- Stops the piston of a small air cylinder at one end of its stroke.
- Datum: floor of a round recess in the end cover. The recess is 1.6 mm deep and 12.4 mm wide, undercut to 13.4 mm over the lowest 1 mm, and its mouth is chamfered to 13 mm. In the front cover its floor is open inside 9.9 mm. The part must stay in it without glue.
- The piston's flat face arrives from above and must stay clear of the cover's face at 1.6 mm.
- A 5 mm rod or a 4.6 mm rivet head passes through the middle, with air around it. The piston's face is flat from 9.8 to 14.9 mm diameter.
- Each stop: 0.09 J with up to 190 N still pushing.
- At rest, air from the middle must reach the whole piston face.
- Greased, 5 to 60 °C.
- 40,000 a year.

The part must absorb a blow, snap into an undercut and cost little at 40,000 a year. That points to injection-moulded TPU at 95 Shore A.

It is a ring 12.2 mm outside, 9.6 mm inside and 2.6 mm high, so it stands 1 mm above the cover. I estimate 1,000 N/mm. Then 0.09 J with 190 N behind it presses the ring in by 0.65 mm with about 650 N, leaving 0.35 mm. A softer grade would use up that margin. The stiffness needs a press test, also at 60 °C.

A bead at the back, 13.2 mm across and 0.8 mm high, squeezes through the 12.4 mm opening and springs into the undercut. Its lower edge is bevelled to lead it in.

Four notches in the face, 1.6 mm wide and 0.8 mm deep, carry air outward while the piston rests there. The outer wall above the bead has 1° of draft, and the bore about 0.7°.

The part in CadQuery (millimetres):

```python
"""Bumper. Origin: middle of the back, which lies on the seat's floor."""

from math import radians, tan
import cadquery as cq

LEAD_IN = 0.3  # how far the bead's lower edge is bevelled inward, over half the bead's height
BUMPER_D, BUMPER_BORE, BUMPER_H = 12.2, 9.6, 2.6
BEAD_D, BEAD_H = 13.2, 0.8  # snaps into the seat's undercut
NOTCHES, NOTCH_W, NOTCH_DEPTH = 4, 1.6, 0.8  # let air onto the whole piston at rest
DRAFT = 1  # degrees
BUMPER_TAPER = 2 * (BUMPER_H - BEAD_H) * tan(radians(DRAFT))


def half_section(points):
    """A sketch to revolve about z, from (diameter, z) corners."""
    return cq.Workplane("XZ").polyline([(d / 2, z) for d, z in points]).close()


bumper = half_section([(BUMPER_BORE, 0), (BEAD_D - 2 * LEAD_IN, 0), (BEAD_D, BEAD_H / 2), (BEAD_D, BEAD_H), (BUMPER_D, BEAD_H),
                       (BUMPER_D - BUMPER_TAPER, BUMPER_H), (BUMPER_BORE - BUMPER_TAPER, BUMPER_H)]).revolve(360, (0, 0, 0), (0, 1, 0))
bumper = (
    bumper.copyWorkplane(cq.Workplane("XY", origin=(0, 0, BUMPER_H)))
    .polarArray((BUMPER_D + BUMPER_BORE) / 4, 45, 360, NOTCHES)
    .rect(BUMPER_D - BUMPER_BORE, NOTCH_W)
    .cutBlind(-NOTCH_DEPTH, taper=DRAFT)
)

result = bumper
```
